At the front end of a servo motor's rotor, which weighs 2.3 kg and turns at 3000 rpm, a ring must give the balancing shop metal to take away, without weakening the field of the magnets beside it. From the core's front face forward, it sits on a knurled shaft seat of 26.03 mm js7 and has 8.3 mm before a fixed bearing boss; round it stands a fixed insulating wall, 58.6 mm across inside, and 20,000 rotors a year are built.

Steel would short the magnets' flux at the core's end, so the ring has to be non-magnetic. Brass is heavy for its size, which makes each drilled hole count, and C360 turns fast. Aluminium would need three times the volume taken out.

The ring is 56 mm across, 1.3 mm clear of the insulating wall all round. It is 6 mm thick, which leaves 2.3 mm to the bearing's boss. A 5 mm drill sunk 4 mm at a radius of 24 mm takes out 0.67 g, a correction of 16 g mm.

The ring presses onto the knurled seat against the core with no other fixing. A bore of 26 H7 would not surely hold it: the fit would run from 0.04 mm tight to no grip at all, and a rotor 80 K warmer loses another 0.019 mm, as brass outgrows steel. A loose ring would spoil the balance and could rub on the bearing's boss, so the bore is 25.96 H7, which keeps the loosest ring 0.02 mm tight when warm. The tightest, at 0.08 mm, may yield a little at its bore, but the brass is ductile enough to stretch there and keep its grip. It is turned from thick-walled tube, which saves boring out a solid bar, then parted off and faced. Chamfers of 0.5 mm on all four edges lead it onto the shaft and leave no burrs to break off near the gap.

The model, in OpenSCAD:

```openscad
// Balance ring.

$fn = 192;

BREAK = 0.5;  // lead-in chamfers
CORE_SEAT_D = 26;
BALANCE_TIGHT = 0.04;  // the bore, H7, is that much smaller, to grip the 26.03 js7 seat when warm
BALANCE_D = 56;
BALANCE_T = 6;

bore = CORE_SEAT_D - BALANCE_TIGHT;

// The half section of a ring, its four corners chamfered by c.
module band(r0, r1, z0, z1, c) {
    polygon([
        [r0 + c, z0], [r1 - c, z0],
        [r1, z0 + c], [r1, z1 - c],
        [r1 - c, z1], [r0 + c, z1],
        [r0, z1 - c], [r0, z0 + c]
    ]);
}

rotate_extrude()
    band(bore / 2, BALANCE_D / 2, 0, BALANCE_T, BREAK);
```
